The innermost of three nested shafts in a robot's forearm turns the tool flange. It must carry 19 N m at peak and run at up to 1,900 rpm in grease.

Measured back from the front face of its mitre gear, in mm:
- 0 to 14: mitre gear, 12 bore, two opposite keyways 4 wide
- 14 to 15: thrust washer
- 16 to 26, 48 to 58 and 773 to 783: needle cups for 12 mm, without inner rings
- 784.1 to 786.1: second thrust washer and a shim
- 786.1 to 800.1: gear wheel, 12 bore, the same two keyways
- 804 to 812: ball bearing, 12 bore

Gears and bearing need holding endwise. The tube round the shaft has a 14 mm bore and runs from 15 to 784; its ends stop the two thrust washers. The shaft may stand 5 mm out before the mitre gear, and a housing floor lies at 817. We build 400 a year.

Everything on this shaft has a 12 mm bore, and three needle cups roll directly on it. So I use hardened, ground 12 mm shafting at full diameter from end to end. Only the ends are worked: cut to 819 mm, grooved for four circlips, and slotted.

Each gear has two opposite keys in slots 2.5 mm deep. If one key takes two thirds of the load, it sees 19,000 / 6 / 1.5 = 2,100 N on 12 x 1.5 mm, or 117 MPa. A single key would see 176.

Between the slots a web of 7 x 9.7 mm remains. Taken alone, it sees about 180 MPa of shear at peak torque; the metal beside the slots lowers that.

The longest free span is 715 mm. Whirling starts near 2,800 rpm there, well above the 1,900 needed.

The part in CadQuery (millimetres):

```python
"""Inner shaft, along z. Stations are z, counted back from the wrist centre; the mitre gear's front face, the brief's zero, lies at z = 14."""

import cadquery as cq

D = 12
START, END = 11, 830
CHAMFER = 0.5

KEY_WIDTH, KEY_DEPTH = 4, 2.5  # shaft: DIN 6885 width, depth in shaft
KEY_L = 12  # square-ended; in pairs on the small shafts: 67 MPa at rated torque, 120 at peak
CIRCLIP = (11.5, 1)  # DIN 471 groove, thickness


def groove(at, way=1):
    """The circlip groove beside a hub's face."""
    across, thick = CIRCLIP
    return across, *sorted((at, at + way * (thick + 0.1)))


WHEEL_AT, WHEEL_W = 800.1, 14  # stations
TAIL_BEARING = 818  # on the inner shaft; it floats in the elbow
GROOVES = [groove(14, -1), groove(WHEEL_AT + WHEEL_W), groove(TAIL_BEARING, -1), groove(TAIL_BEARING + 8)]
SHAFT_KEYS = (21, 807)  # stations

shaft = (
    cq.Workplane("XY", origin=(0, 0, START))
    .circle(D / 2)
    .extrude(END - START)
    .faces("<Z or >Z")
    .edges()
    .chamfer(CHAMFER)
)

for d, low, high in GROOVES:
    ring = cq.Workplane("XY", origin=(0, 0, low)).circle(d).circle(d / 2).extrude(high - low)
    shaft = shaft.cut(ring)

# round-ended keyways, on both sides of the shaft
keyways = (
    cq.Workplane("YZ")
    .workplane(offset=D / 2 - KEY_DEPTH)
    .pushPoints([(0, z) for z in SHAFT_KEYS])
    .slot2D(KEY_L + KEY_WIDTH, KEY_WIDTH, 90)
    .extrude(KEY_DEPTH + 1)
)

result = shaft.cut(keyways).cut(keyways.mirror("YZ"))
```
